Forty-four of these sheets make a 22 mm stator core for a 24 V fan motor, 880,000 a year. Angles and radii are about the axis; angles run clockwise as seen from the front, the shaft's end.

- Rotor: 29.5 mm radius, ten poles, 0.5 mm air gap.
- Twelve needle-wound coils, one to a tooth, the first at 15°. Each has 99 turns of 0.67 mm wire; the needle is 1.6 mm wide. A tooth carries 0.108 mWb.
- Housing: twelve aluminium ribs, bored to 105 mm, hold the core against 1.1 N m at 80 C. They are up to 7.1 mm wide and 30° apart from 0°, except that the one due at 90° stands at 94°. The core must enter one way only.
- Three M3 screws pass through at 15°, 135° and 255°, at a radius of 48.3 mm.
- A 2.4 mm plastic peg enters at 105°, at a radius of 47.2 mm.
- The stack must hold together before winding.

The flux sets the steel. A 5 mm tooth in a 22 mm stack runs at 0.108 mWb / 110 mm² = 0.98 T, moderate for M400-50A. The ring behind the slots is 6.5 to 8 mm deep. At the 4 mm screw holes about 4 mm of it is left, which carries half a tooth's flux at 0.6 T. So the screws can pass through the core.

The bore is 60 mm for the 0.5 mm gap. Measured along a tooth, the slots run from 31.5 to 44.5 mm from the axis, and their 3.2 mm mouths admit the needle.

The outside is 105.1 mm, 0.10 mm over the housing's bore; about 0.04 mm of that grip survives at 80 C. A tongue 1.3 mm proud fills the wide bay beside the offset rib and is too wide for any other. But it is symmetrical, so alone it would also let in a core turned end for end, with its screw holes 4° or 3.4 mm off. So a second tongue, as proud as the first, stands in the bay from 180° to 210°, with 1 mm of play to each rib. On a turned core this one lies 4° or 3.7 mm off and strikes a rib, so the housing keeps the core out. The fixture that takes the core before winding must have slots for both tongues, so that none is wound turned.

Sheets are 0.5 mm thick, stamped in a progressive die. Six half-sheared pegs lock each to the next, so the stack leaves the die whole. In the front sheet of each core the die must punch them right through, leaving six holes, or it would lock to the core before.

The model, in FreeCAD:

```python
"""Stator lamination. Its pegs point to the front, which is -z."""

import math
import FreeCAD as App
import Part
from FreeCAD import Vector

CORE_DRAFT = 1.3
RIBS = 12
RIB_W = 6
RIB_END_Z = 41
KEY_RIB, KEY_SHIFT, KEY_PLAY = 3, 4, 0.25  # one rib stands 4 degrees aside: the stator's tongue is 3 wider than any other bay
TURN_RIB, TURN_PLAY = 7, 1  # a second tongue, in the bay before this rib, keeps out a core turned end for end
RIB_ANGLES = [k * 360 / RIBS + KEY_SHIFT * (k == KEY_RIB) for k in range(RIBS)]
TIES = (15, 135, 255)
TIE_R = 48.3
TIE_PASS = 4
SHEET_T = 0.5
STACK_Z = 16
LOCK_D, LOCK_H, LOCK_PRESS = 2, 0.3, 0.02  # half-sheared pegs, each tight in the next sheet's pit
STATOR_OD, STATOR_BORE, SHRINK_FIT, KEY_H = 105, 60, 0.1, 1.3  # a housing at 80 C keeps 0.04 of the fit
TEETH, TOOTH_W, TOOTH_TIP_X, SLOT_FLOOR_X, SLOT_MOUTH, SLOT_CORNER = 12, 5, 31.5, 44.5, 3.2, 0.4
TOOTH_PITCH = 360 / TEETH
TOOTH_ANGLES = [(k + 0.5) * TOOTH_PITCH for k in range(TEETH)]
STATOR_LOCKS = (45, 75, 165, 195, 285, 315)
PEG_ANGLE = 105
PEG_D = 2.4
PEG_PLAY = 0.2
POST_R = 47.2
ORIGIN, Z_AXIS = Vector(0, 0, 0), Vector(0, 0, 1)


def tan(degrees):
    return math.tan(math.radians(degrees))


def polar(r, degrees, z=0):
    return Vector(r * math.cos(math.radians(degrees)), r * math.sin(math.radians(degrees)), z)


def rib_width(z):
    return RIB_W + 2 * (RIB_END_Z - z) * tan(CORE_DRAFT)


def key_tongue(inner, outer, z, play, rib):
    """A tongue that fills the bay before a rib at depth z, but for the play on both sides."""
    first, last = RIB_ANGLES[rib - 1:rib + 1]
    half = rib_width(z) / 2 + play

    def arc_points(r):
        # the sides run parallel to the ribs, not to the radius
        aside = math.degrees(math.asin(half / r))
        return [polar(r, a) for a in (first + aside, (first + last) / 2, last - aside)]

    a, b, c = arc_points(outer)
    d, e, f = arc_points(inner)
    wire = Part.Wire([
        Part.Arc(a, b, c).toShape(),
        Part.LineSegment(c, f).toShape(),
        Part.Arc(f, e, d).toShape(),
        Part.LineSegment(d, a).toShape(),
    ])
    tongue = Part.Face(wire).extrude(Vector(0, 0, SHEET_T))
    corners = [edge for edge in tongue.Edges if edge.BoundBox.ZLength > SHEET_T / 2]
    return tongue.makeFillet(SLOT_CORNER, corners)


def slot_cutter(inset):
    """One slot between the teeth at 0 and at one pitch, drawn in from the steel by inset."""
    tip, floor, flank, half = TOOTH_TIP_X + inset, SLOT_FLOOR_X - inset, TOOTH_W / 2 + inset, TOOTH_PITCH / 2
    side = [Vector(tip, flank, 0), Vector(floor, flank, 0)]
    turn = App.Rotation(Z_AXIS, TOOTH_PITCH)
    other = [turn.multVec(Vector(p.x, -p.y, 0)) for p in side[::-1]]
    start = Vector(tip, tip * tan(half), 0)
    points = [start, *side, Vector(floor, floor * tan(half), 0), *other, start]
    slot = Part.Face(Part.makePolygon(points)).extrude(Vector(0, 0, SHEET_T))
    middles = [p + Vector(0, 0, SHEET_T / 2) for p in side + other]
    corners = [e for e in slot.Edges if any((e.CenterOfMass - m).Length < 1e-3 for m in middles)]
    return slot.makeFillet(SLOT_CORNER, corners)


def slot_mouth(width):
    mouth = Part.makeBox(7, width, SHEET_T, Vector(STATOR_BORE / 2 - 1, -width / 2, 0))
    return mouth.rotated(ORIGIN, Z_AXIS, TOOTH_PITCH / 2)


outer = (STATOR_OD + SHRINK_FIT) / 2
slot, mouth = slot_cutter(0), slot_mouth(SLOT_MOUTH)

# the disc's seam lies under the first tongue
disc = Part.makeCylinder(outer, SHEET_T).rotated(ORIGIN, Z_AXIS, (RIB_ANGLES[KEY_RIB - 1] + RIB_ANGLES[KEY_RIB]) / 2)
sheet = disc.multiFuse([
    key_tongue(outer - KEY_H, outer + KEY_H, STACK_Z, KEY_PLAY, KEY_RIB),
    key_tongue(outer - KEY_H, outer + KEY_H, STACK_Z, TURN_PLAY, TURN_RIB),
]).removeSplitter()

cutters = [Part.makeCylinder(STATOR_BORE / 2, SHEET_T)]
for a in TOOTH_ANGLES:
    cutters.append(slot.rotated(ORIGIN, Z_AXIS, a))
    cutters.append(mouth.rotated(ORIGIN, Z_AXIS, a))
cutters += [Part.makeCylinder(TIE_PASS / 2, SHEET_T, polar(TIE_R, a)) for a in TIES]
cutters.append(Part.makeCylinder((PEG_D + PEG_PLAY) / 2, SHEET_T, polar(POST_R, PEG_ANGLE)))
sheet = sheet.cut(cutters)

pegs = [Part.makeCylinder((LOCK_D + LOCK_PRESS) / 2, LOCK_H, polar(TIE_R, a, -LOCK_H)) for a in STATOR_LOCKS]
pits = [Part.makeCylinder(LOCK_D / 2, LOCK_H, polar(TIE_R, a, SHEET_T - LOCK_H)) for a in STATOR_LOCKS]
sheet = sheet.multiFuse(pegs).cut(pits)

result = sheet.removeSplitter()
Part.show(result)
```
